Background: a drone's propeller shaft runs in two 6003 bearings. One M6 end screw clamps both inner rings against the shaft's shoulder, and something must hold those rings apart.

Requirements:
- Keep the facing sides of the inner rings 36 mm apart.
- Pass over the shaft's 17.01 mm bearing seat during assembly; between the seats the shaft is 16.8 mm.
- Touch only the inner rings, 17 mm inside and 22.8 mm outside, and never their seals.
- Turn freely inside a fixed 30 mm bore.
- Carry the screw's clamping force, about 6 kN.
- Resist damp air with traces of farm chemicals.
- 12,000 a year.

A plain sleeve does this, and only its wall and material are open.

The bore is 17.1 mm, which slides over the 17.01 mm seat with 0.09 mm to spare. The outside is 21 mm. That keeps the end faces inside the 22.8 mm rings and clear of the seals, and leaves 4.5 mm to the fixed bore.

The section is π/4 × (21² − 17.1²) = 117 mm², so 6 kN gives 51 MPa, and 60 MPa at the chamfered ends. 304 stainless carries that easily and needs no coating that would change the length.

It is turned from tube, which leaves little to remove. The 36 mm between the end faces is the size that matters. A 0.3 mm chamfer at each end of the bore helps it onto the shaft. Passivating finishes it.

The part in build123d (millimetres):

```python
"""Bearing spacer."""

import math
from build123d import *

BEARING_W = 10
BEARING_Z = (32, 78)
SPACER_BORE = 17.1
SHAFT_SHOULDER_D = 21


def sin(degrees):
    return math.sin(math.radians(degrees))


def tan(degrees):
    return math.tan(math.radians(degrees))


def corner(before, point, after, radius):
    """Start, middle and end of the arc that rounds a corner."""
    a, b = (before - point).normalized(), (after - point).normalized()
    half = a.get_angle(b) / 2
    return point + a * (radius / tan(half)), point + (a + b).normalized() * (radius / sin(half) - radius), point + b * (radius / tan(half))


def rounded_line(points, closed=True):
    """Lines through (x, y) or (x, y, corner radius)."""
    spots, edges = [Vector(p[0], p[1]) for p in points], []
    runs = [corner(spots[k - 1], spots[k], spots[(k + 1) % len(spots)], p[2]) if len(p) > 2 else (spots[k],) for k, p in enumerate(points)]
    for k, run in enumerate(runs):
        if (k or closed) and (run[0] - runs[k - 1][-1]).length > 1e-6:
            edges.append(Edge.make_line(runs[k - 1][-1], run[0]))
        if len(run) > 1:
            edges.append(Edge.make_three_point_arc(*run))
    return Wire(edges)


def outline(points, plane=Plane.XY, radius=None):
    """A sketch on that plane, facing along its normal."""
    points = [(*p, radius) for p in points] if radius else list(points)
    turning = sum(p[0] * q[1] - p[1] * q[0] for p, q in zip(points, points[1:] + points[:1]))
    return plane * Face(rounded_line(points if turning > 0 else points[::-1]))


def section(points):
    """Half a round piece as (radius, z) or (radius, z, chamfer), for revolving about Z."""
    spots, cut = [Vector(p[0], p[1]) for p in points], []
    for k, p in enumerate(points):
        near = (spots[k - 1], spots[(k + 1) % len(spots)])
        cut += [spots[k] + (q - spots[k]).normalized() * p[2] for q in near] if len(p) > 2 else [spots[k]]
    return outline([(p.X, p.Y) for p in cut], Plane.XZ)


SPACER_Z = BEARING_Z[0] + BEARING_W
SPACER_L = BEARING_Z[1] - SPACER_Z
SPACER_PROFILE = [(SPACER_BORE / 2, 0, 0.3), (SPACER_BORE / 2, SPACER_L, 0.3), (SHAFT_SHOULDER_D / 2, SPACER_L), (SHAFT_SHOULDER_D / 2, 0)]

with BuildPart() as spacer:
    revolve(section(SPACER_PROFILE), Axis.Z)

result = spacer.part
```
